- Outer half of a folding arm on a six-rotor firefighting drone. It carries one motor pod, with the motor's leads inside.
- All distances run from its inner end.
- The first 54 mm are bonded into a 40.25 mm socket. A 3.2 mm rivet enters from each side at 32 mm, level.
- The pod's clamp, bored 40 mm, covers 493 to 581 mm. The rotor axis is at 537 mm.
- Through the clamp's roof come a 25 mm lead bush at 535 mm and an M4 locating screw at 557 mm.
- A lamp board closes the clamp at 567.4 mm.
- Load: 260 N upward at the rotor axis.
- Crews grab the arm to fold it, and it gets knocked in the van.
- 600 a year.

The socket and clamp fix the outside at 40 mm, which leaves wall, alloy and length. With a 1.5 mm wall, the worst section is the socket's mouth: 260 N × 483 mm ÷ 1,683 mm³ = 75 MPa. The rotor end then rises about 4 mm from bending.

7075-T6 yields near 500 MPa, so the thin wall resists dents better than a softer alloy would.

Stock tube is sawn to 566.4 mm, 1 mm short of the lamp board, and drilled in a jig. The rivet holes lie at the sides, on the neutral axis. The 25 mm lead hole cuts only the upper wall, and sits 2 mm from the thrust line, where little bending is left. Beyond it, a 4.1 mm hole takes the locating screw, which sets the rotor upright and its reach.

The model, in build123d:

```python
"""Outer tube. It runs along z from its inner end at z = 0; +x is up on the unfolded arm."""

from build123d import *

RIVET_HOLE = 3.3
ROTOR_R = 1000
FOLD_R = 455
OUTER_D = 40
OUTER_WALL = 1.5
FOLD_LIP = 8
FOLD_RIVET_X = 40
POD_L = 88
WIRE_HOLE_X, WIRE_HOLE_D = -2, 25  # its bush lets an XT90 plug through
POD_KEY_X, POD_KEY_HOLE = 20, 4.1  # a screw through the clamp's roof enters the tube, and so sets the rotor upright and its reach
DOME_SPIGOT = 12
LAMP_T = 1.6
LAMP_X = POD_L / 2 - DOME_SPIGOT - LAMP_T
TUBE_END = LAMP_X - 1
UP, DOWN = (Align.CENTER, Align.CENTER, Align.MIN), (Align.CENTER, Align.CENTER, Align.MAX)
X = Vector(1, 0, 0)
Y = Vector(0, 1, 0)


def facing(point, normal):
    """A place on a face, with z along its outward normal."""
    return Plane(origin=point, z_dir=normal).location


def bore(d, deep, chamfer=0.0):
    """A hole down from each current place, with a lead-in."""
    Cylinder(d / 2, deep, align=DOWN, mode=Mode.SUBTRACT)
    if chamfer:
        Cone(d / 2, d / 2 + chamfer, chamfer, align=DOWN, mode=Mode.SUBTRACT)


def pipe(d, wall, length):
    Cylinder(d / 2, length, align=UP)
    Cylinder(d / 2 - wall, length, align=UP, mode=Mode.SUBTRACT)


def cross_hole(d, z, way=Y):
    with Locations(facing((0, 0, z), way)):
        Cylinder(d / 2, 60, mode=Mode.SUBTRACT)


OUTER_L = ROTOR_R + TUBE_END - FOLD_R - FOLD_LIP

with BuildPart() as p:
    pipe(OUTER_D, OUTER_WALL, OUTER_L)
    cross_hole(RIVET_HOLE, FOLD_RIVET_X - FOLD_LIP)
    with Locations(facing((OUTER_D / 2, 0, OUTER_L - TUBE_END + WIRE_HOLE_X), X)):
        bore(WIRE_HOLE_D, 12)
    with Locations(facing((OUTER_D / 2, 0, OUTER_L - TUBE_END + POD_KEY_X), X)):
        bore(POD_KEY_HOLE, 4)

result = p.part
```
